Design the rear body of a three-pole motor contactor, 500,000 a year. It holds the magnet and carries the whole unit, 350 g at most, on a 35 mm top-hat rail with 1 mm lips, or on M4 screws spaced 35 x 60 mm. Rail mounting takes no tools and a push under 40 N.

From the centre of the rear face, with X right, Y up and Z forward: a 1.4 mm wire spring bears on the rail's upper edge at Y 17.1 with 13 N, and its loop reaches Y 33.2. Two steel yokes form a frame 32 mm wide and 43 mm high, centred on X -4.35, with their backs at Z 7. A rubber pad between Z 5.5 and 7 pushes them forward with 30 N. The contact housing closes the front at Z 47.5. Its four clasps catch at X ±21.3, Y ±20.2 to ±23.6, Z 44.6, and take the blow of every opening.

The unit may be 50 mm wide and 75 mm high. Cabinet air is -25 to 60 °C.

The base joins rail, magnet and housing, so one moulding keeps them in line. At 500,000 a year it is injection moulded, with slides for the hooks and side windows. Flame-retardant PA6-GF30 suits a part that surrounds a coil.

The flange is 45 x 68 x 6.5 mm, with four 4.8 mm holes for the M4 screws. The upper hook's slot runs to Y 20.1. Less the spring wire, that leaves 20.1 - 17.1 - 1.4 = 1.6 mm of downward travel, enough to free the lower hook, which reaches 1.3 mm. The spring's 13 N carries the unit's 0.35 x 9.81 = 3.4 N.

Ribs 1.4 mm thick locate the yokes with 0.15 mm of play. Hard seats stand 0.2 mm behind the yokes, so a blow cannot crush the pad.

The side walls are 1.2 mm at the front edge and thicken rearward with the draft. Each clasp window has 2.7 mm of wall in front of it to hold the barb. Above and below the magnet room the body is open between its side walls, which avoids thick lumps.

The part in build123d (millimetres):

```python
"""Base."""

from math import cos, radians, sin, sqrt
from build123d import *

WIDTH = 45
HEIGHT = 68
BODY_HEIGHT = 62.5
SIDE, TOP, BODY_TOP = WIDTH / 2, HEIGHT / 2, BODY_HEIGHT / 2
PITCH = 8.7
DRIVE_X = -PITCH / 2  # the magnet's centre, half a terminal pitch left of the body's middle
WALL, CORNER_R, DRAFT, PLAY = 1.2, 0.4, 0.6, 0.1
INSIDE = SIDE - WALL
FLANGE_Z, FLANGE_R, FLANGE_GAP = (4.2, 6.5), 1.2, 16.6
FIXING_D, FIXING_PITCH = 4.8, (35, 60)  # M4 panel screws
FLOOR_Z, ROOM_Y, END_WALL_Y = 5.5, 24, 25.1
CHEEK_FOOT_Y, CHEEK_KNEE_Z = 25.9, 34.8
CHEEK_SLOT_Y, CHEEK_SLOT_Z = (25.4, 27.6), (25, 37.8)
SEAM_Z, SEAM_END_Z, SEAM_STEP_Y = 47.5, 44.4, (25.8, 27.6)
LATCH_Y, LATCH_Z = (20, 23.9), (41.3, 44.6)
RAIL_Z, RAIL_Y = (2.1, 3.2), (-18, 17.1)  # room for the lips of a 35 mm top-hat rail, EN 60715
RAIL_PAD_X, RAIL_PAD_Y, HOOK_PAD_X, HOOK_PAD_Z = 20.5, 13.5, 19, 1.8
TOP_HOOK_Y, TOP_HOOK_TIP = (15.2, 20.1), 0.7  # deep enough to push the contactor down until the low hook clears the rail
LOW_HOOK_Y, LOW_HOOK_LEAD = -16.7, 1.2
KEEL_Y = (6.5, 7.4)
FOOT_X = 13.6
GUIDE_RIB_X, GUIDE_RIB_Z, FLANGE_RIB_X = (3, 4), 1, (6.5, 7.5)
LOOP_CATCH_W, LOOP_CATCH_Z, LOOP_CATCH_RAMP, LOOP_LIP_X, LOOP_LIP_L = 1.8, 2.5, 6, 1.5, 1.8
RIB_T, YOKE_RIB_Z, YOKE_RIB_PITCH, YOKE_RIB_Y, YOKE_PLAY = 1.4, 24, 20, 18, 0.15
RAIL_WIRE, RAIL_BEND_R, LOOP_LENGTH, LEG_LENGTH, LEG_ANGLE = 1.4, 2, 9, 16.5, 6
WIRE_BED_Z = 3.4  # centres the wire on the rail's lip
KNEE_Y = RAIL_Y[1] + RAIL_WIRE / 2 + LEG_LENGTH * sin(radians(LEG_ANGLE)) + RAIL_BEND_R * cos(radians(LEG_ANGLE))
LOOP_Y = KNEE_Y + LOOP_LENGTH
CATCH_Y = LOOP_Y + sqrt((RAIL_BEND_R - RAIL_WIRE / 2) ** 2 - (LOOP_CATCH_W / 2) ** 2) - 3 * PLAY
SNAP_PLAY = 0.2
YOKE_T = 2
YOKE_W = 32
PAD_T = 2
PAD_SQUEEZE = 0.25
YOKE_BACK = FLOOR_Z + PAD_T * (1 - PAD_SQUEEZE)
INNER_T = 1
MAGNET_T = 2.5
BOBBIN_H = 32
YOKE_Y = BOBBIN_H / 2 + INNER_T + MAGNET_T
CUT = Mode.SUBTRACT
FORWARD = (0, 0, 1)
BACK = (0, 0, -1)
UP = (0, 1, 0)
STANDING = (Align.CENTER, Align.CENTER, Align.MIN)


def span(size, middle=0):
    return middle - size / 2, middle + size / 2


def both_sides(half):
    """An outline from its right half."""
    return [*half, *[(-u, *rest) for u, *rest in reversed(half)]]


def outline(corners):
    """Sketches a polygon; a third number rounds that corner."""
    face = Face(Wire.make_polygon([corner[:2] for corner in corners]))
    for u, v, radius in (corner for corner in corners if len(corner) == 3):
        face = face.fillet_2d(radius, [face.vertices().sort_by_distance((u, v))[0]])
    add(face if face.normal_at().Z > 0 else -face)


def box(x, y, z, way=None, radius=0):
    """The solid between three pairs of sizes; with a way, it narrows by the draft in that direction, and may have round corners."""
    solid = Solid.make_box(*[abs(b - a) for a, b in (x, y, z)], Plane((min(x), min(y), min(z))))
    if way:
        root, *sides, end = solid.faces().sort_by(Axis((0, 0, 0), way))
        solid = solid.draft(sides, Plane(root.center(), z_dir=way), DRAFT)
    return solid.fillet(radius, solid.edges().group_by(Axis((0, 0, 0), way))[1]) if radius else solid


def block(x, y, z, way=None, mode=Mode.ADD, radius=0):
    """A rectangular pad or pocket."""
    add(box(x, y, z, way, radius), mode=mode)


with BuildPart() as base:
    # Flange, with hollow feet that carry the rail hooks
    with BuildSketch():
        RectangleRounded(WIDTH, HEIGHT, FLANGE_R)
    extrude(amount=FLANGE_Z[1])
    draft(base.faces().filter_by(Axis.Z, reverse=True), Plane.XY.offset(FLANGE_Z[1]), -DRAFT)
    fillet(base.edges().group_by(Axis.Z)[0], CORNER_R)
    block(span(2 * FOOT_X), span(2 * HEIGHT), (0, FLANGE_Z[0]), FORWARD, CUT)
    with BuildSketch(Plane.YZ):
        outline([(LOW_HOOK_Y - LOW_HOOK_LEAD, 0), (TOP_HOOK_Y[0], 0), (TOP_HOOK_Y[0], TOP_HOOK_TIP), (TOP_HOOK_Y[1], RAIL_Z[0]),
                 (TOP_HOOK_Y[1], FLANGE_Z[0]), (RAIL_Y[0], FLANGE_Z[0]), (RAIL_Y[0], RAIL_Z[0]), (LOW_HOOK_Y, RAIL_Z[0]), (LOW_HOOK_Y, LOW_HOOK_LEAD)])
    extrude(amount=SIDE, both=True, mode=CUT)
    for y in ((TOP_HOOK_Y[1] + RIB_T, TOP - WALL), (WALL - TOP, RAIL_Y[0] - RIB_T)):
        block((FOOT_X + WALL, INSIDE), y, (0, FLANGE_Z[0]), FORWARD, CUT)
    with BuildSketch(Plane.YZ.offset(INSIDE)):
        outline(both_sides([(KEEL_Y[0], RAIL_Z[1]), (KEEL_Y[1], FLANGE_Z[0])]))
    extrude(amount=WALL - PLAY)
    # Pads for the rail's lips; ribs and catch for the rail spring, whose legs rock on the ribs' noses
    for y in ((RAIL_PAD_Y, RAIL_Y[1]), (RAIL_Y[0], -RAIL_PAD_Y)):
        block(span(2 * RAIL_PAD_X), y, (RAIL_Z[1], FLANGE_Z[0]))
    block((FOOT_X, HOOK_PAD_X), TOP_HOOK_Y, (TOP_HOOK_TIP, HOOK_PAD_Z))
    block((FOOT_X, RAIL_PAD_X), (RAIL_Y[1], TOP_HOOK_Y[1]), (WIRE_BED_Z, FLANGE_Z[0]))
    block(span(sum(GUIDE_RIB_X)), (KNEE_Y, LOOP_Y + RAIL_BEND_R), (WIRE_BED_Z, FLOOR_Z), UP)
    with BuildSketch(Plane.XY.offset(GUIDE_RIB_Z)):
        (near, far), nose = GUIDE_RIB_X, KNEE_Y - RAIL_BEND_R + RAIL_WIRE / 2
        outline([(near, TOP - PLAY), (near, KNEE_Y), (far, nose), (far + WALL, nose), (far, KNEE_Y), (far, TOP - PLAY)])
    extrude(amount=FLANGE_Z[0] - GUIDE_RIB_Z)
    block((LOOP_LIP_X, GUIDE_RIB_X[1]), (KNEE_Y, KNEE_Y + LOOP_LIP_L), (GUIDE_RIB_Z, WIRE_BED_Z - RAIL_WIRE - PLAY))
    block(FLANGE_RIB_X, (KNEE_Y, TOP - PLAY), (0, FLANGE_Z[0]), BACK)
    with BuildSketch(Plane.YZ):
        outline([(CATCH_Y - LOOP_CATCH_RAMP, FLANGE_Z[0]), (CATCH_Y - WALL, LOOP_CATCH_Z), (CATCH_Y, LOOP_CATCH_Z), (CATCH_Y, FLANGE_Z[0])])
    extrude(amount=LOOP_CATCH_W / 2, both=True)
    # Magnet room between two cheeks; the seam has play, so that the clasps always lock
    with BuildSketch(Plane.YZ):
        outline(both_sides([(CHEEK_FOOT_Y, FLANGE_Z[1]), (BODY_TOP, CHEEK_KNEE_Z), (BODY_TOP, SEAM_END_Z), (SEAM_STEP_Y[1], SEAM_END_Z),
                            (SEAM_STEP_Y[0], SEAM_Z - SNAP_PLAY)]))
    extrude(amount=SIDE, both=True)
    block(span(2 * INSIDE), span(2 * ROOM_Y), (FLOOR_Z, SEAM_Z), BACK, CUT)
    fillet(base.edges().filter_by_position(Axis.Z, *span(PLAY, FLOOR_Z)), CORNER_R)
    for s in (1, -1):
        block(span(2 * INSIDE), (s * END_WALL_Y, s * TOP), (FLANGE_Z[1], SEAM_Z), BACK, CUT)
        block((FOOT_X, SIDE), [s * y for y in CHEEK_SLOT_Y], CHEEK_SLOT_Z, mode=CUT)
        block((FOOT_X, SIDE), [s * y for y in LATCH_Y], LATCH_Z, mode=CUT)
    split(bisect_by=Plane.YZ)
    mirror(about=Plane.YZ)
    block(span(FLANGE_GAP), (-TOP, -CHEEK_FOOT_Y), FLANGE_Z, mode=CUT)
    with GridLocations(*FIXING_PITCH, 2, 2):
        Cylinder(FIXING_D / 2, FLANGE_Z[1], align=STANDING, mode=CUT)
    # Ribs round the outer yokes, and hard seats close behind them
    left, right = span(YOKE_W + 2 * YOKE_PLAY, DRIVE_X)
    for s in (1, -1):
        for x in span(YOKE_RIB_PITCH, DRIVE_X):
            block(span(RIB_T, x), (s * (YOKE_Y + YOKE_T + YOKE_PLAY), s * ROOM_Y), (FLOOR_Z, YOKE_RIB_Z), FORWARD)
            block(span(WALL, x), (0, s * ROOM_Y), (FLOOR_Z, YOKE_BACK - SNAP_PLAY))
        block((right, right + RIB_T), (s * YOKE_RIB_Y, s * ROOM_Y), (FLOOR_Z, YOKE_RIB_Z), FORWARD)
        block((-INSIDE, left), (s * YOKE_Y, s * (YOKE_Y + RIB_T)), (FLOOR_Z, YOKE_RIB_Z), FORWARD)

result = base.part
```
